We need a removable floor for the rover's body. It carries the boxed cell and lets pupils reach the plugs above it.

Datum: body centre, x left, y rear. The sides' inner faces are at x ±29.5 and their outer faces at ±32.5; the end walls' inner faces are at y ±50. The sides are notched 3 mm deep from below: 8.3 mm wide at y ±42, and 12.3 mm wide at y 12, where an M3 nut waits above at x ±31. Outside the sides the rockers swing past, with their inner faces at x ±35.6.

The cell box covers 58 x 43 mm, centred at y -20.5, on M2 screws at x ±24, y -39 and -2. Motor plugs pull straight down at x ±21, y 9.5 to 23.5. The cell's plug slides rearward to y 45 before it drops.

The cell weighs 25 g and must not come out without a tool. Yearly need: 2,000.

The floor has to come off with few screws and still not sag. Four lugs, 8 mm wide at y ±42, reach across the full 65 mm and lie in the sides' notches. They locate the floor, and two longer ears at y 12 take the M3 screws at x ±31. The notches are open below, so these two screws carry the floor. The cell's weight ahead of them presses the rear lugs up into their notches, which keeps the front from dropping. The ears stand 2 mm past the sides, so that there is board all round each screw hole, and clear the rockers by 1.1 mm.

Between the walls the plate is 58.7 x 99.4 mm, which leaves 0.15 mm at each side and 0.3 mm at each end.

The hatch runs from y 4 to 46 and x -25 to 25. Its rear edge is set by the cell's plug, which needs to reach y 45 before it can drop. Its front edge stays clear of the cell box, which ends at y 1. Four 2.2 mm holes take the box's screws.

It is laser-cut from 3 mm MDF, which fills the depth of the notches, so the underside is flush.

CAD program (FreeCAD, mm):

```python
"""Floor."""

import FreeCAD as App
import Part
from FreeCAD import Vector

THICK = 3
M3_HOLE, M2_HOLE = 3.2, 2.2
SLOT_PLAY = 0.3
BODY_X = 32.5
INNER_X = BODY_X - THICK
WALL_Y = 51.5
REST_Y, REST_W, EAR_Y, EAR_W, EAR_OUT = 42, 8, 12, 12, 2  # four lugs locate the floor in notches of the sides, and two screwed ears hold it up
HATCH_X, HATCH_Y = 25, (4, 46)  # opening under the sockets
CELL, CELL_Y, CELL_ROOM = (50, 30, 8), -20.5, 0.5  # 803048 pouch with its protection board
FRAME_RAIL = 6
FRAME_Y = CELL[1] / 2 + CELL_ROOM + FRAME_RAIL
FRAME_SCREWS = [(x, CELL_Y + side * (FRAME_Y - FRAME_RAIL / 2)) for x in (-24, 24) for side in (-1, 1)]


def span(x0, x1, y0, y1, r=0):
    """A plate between its four edges."""
    plate = Part.makeBox(x1 - x0, y1 - y0, THICK, Vector(x0, y0, 0))
    if r:
        plate = plate.makeFillet(r, [e for e in plate.Edges if e.BoundBox.ZLength > THICK / 2])
    return plate


half_x = INNER_X - SLOT_PLAY / 2
half_y = WALL_Y - THICK / 2 - SLOT_PLAY
floor = span(-half_x, half_x, -half_y, half_y)
lugs = [span(-BODY_X, BODY_X, y - REST_W / 2, y + REST_W / 2) for y in (-REST_Y, REST_Y)]
ear_x = BODY_X + EAR_OUT
ears = span(-ear_x, ear_x, EAR_Y - EAR_W / 2, EAR_Y + EAR_W / 2, r=1.5)
floor = floor.multiFuse(lugs + [ears]).removeSplitter()

cuts = [span(-HATCH_X, HATCH_X, *HATCH_Y, r=3)]
for x in (-(BODY_X - THICK / 2), BODY_X - THICK / 2):
    cuts.append(Part.makeCylinder(M3_HOLE / 2, THICK, Vector(x, EAR_Y, 0)))
for x, y in FRAME_SCREWS:
    cuts.append(Part.makeCylinder(M2_HOLE / 2, THICK, Vector(x, y, 0)))

result = floor.cut(cuts)
Part.show(result)
```
